Four flaps hang round a rectangular bread hand, and at each corner two of them meet. One of these parts stands there and holds the hinge screw of both.
- It stands on a deck corner 50 mm square. Origin at the inner corner of that square, on the deck; x and y run outward, z up.
- Deck holes for M6, from below: (11, 11) and (39, 39).
- One hinge line runs along x at y 40, z 27, with the flap's ear 1.5 mm from the plane x 0. The other runs along y at x 40, z 27, its ear 1.5 mm from the plane y 0.
- The hinges turn on bought shoulder screws with M6 threads.
- Each hinge takes up to 160 N from the flap's cylinder.
- 1,200 a year, the same part for all corners. Wiped clean daily.

A plain block does this. I saw it from 50 mm square bar of 6061-T6, 40 mm long, so four of its faces come ready from the bar, and only the ends need facing.

All four threads are M6, 14 deep. Two enter from below, on the diagonal. The other two enter the inner side faces, each 40 mm from the corner and 27 above the deck. The threads are symmetric about the diagonal, so one part fits every corner, turned by a quarter each time.

At 27 mm up, the hinge threads pass clear above the ends of the deck screws' holes, which stop near 17.5. With 160 N on a hinge the block is far stronger than it needs to be. Milling it thinner would cost more than the metal saved. It is tumbled to take off the burrs, then anodised.

The part in CadQuery (millimetres):

```python
"""Hinge post."""

import cadquery as cq

POINT = 0.3  # height of a drill's point, in diameters
PITCH = {4: 0.7, 5: 0.8, 6: 1, 8: 1.25, 10: 1.5, 12: 1.75, 16: 2, 20: 2.5}
TAP_DRILL = {4: 3.3, 5: 4.2, 6: 5, 8: 6.8, 10: 8.5, 12: 10.2, 16: 14}
FRONT, BACK, LEFT, RIGHT, UP, DOWN = (1, 0, 0), (-1, 0, 0), (0, 1, 0), (0, -1, 0), (0, 0, 1), (0, 0, -1)


def spot(x=0, y=0, z=0, way=UP):
    """A place on a face; its z points out of the metal."""
    return cq.Location(cq.Plane((x, y, z), LEFT if way[0] else FRONT, way))


def tapped(size, depth):
    """The room that one tapped hole takes out."""
    r, top = size / 2, 0.3
    d, drilled = TAP_DRILL[size], depth + 2 * PITCH[size]
    return (
        cq.Workplane("XZ")
        .polyline([(0, -drilled - POINT * d), (d / 2, -drilled), (d / 2, -depth), (r, -depth), (r, top), (0, top)])
        .close()
        .revolve(360, (0, 0), (0, 1))
        .val()
    )


HAND_DECK = (-298, -290)
HINGE_Z = -263
POST, POST_HEIGHT, POST_HINGE = 50, 40, 40
POST_SCREWS = [(11, 11), (39, 39)]
POST_TAPS = [
    *[spot(x, y, way=DOWN) for x, y in POST_SCREWS],
    spot(0, POST_HINGE, HINGE_Z - HAND_DECK[1], BACK),
    spot(POST_HINGE, 0, HINGE_Z - HAND_DECK[1], RIGHT),
]


def make_hinge_post():
    post = cq.Workplane("XY").box(POST, POST, POST_HEIGHT, centered=False)
    room = tapped(6, 14)
    for at in POST_TAPS:
        post = post.cut(cq.Workplane(obj=room.moved(at)))
    return post


result = make_hinge_post()
```
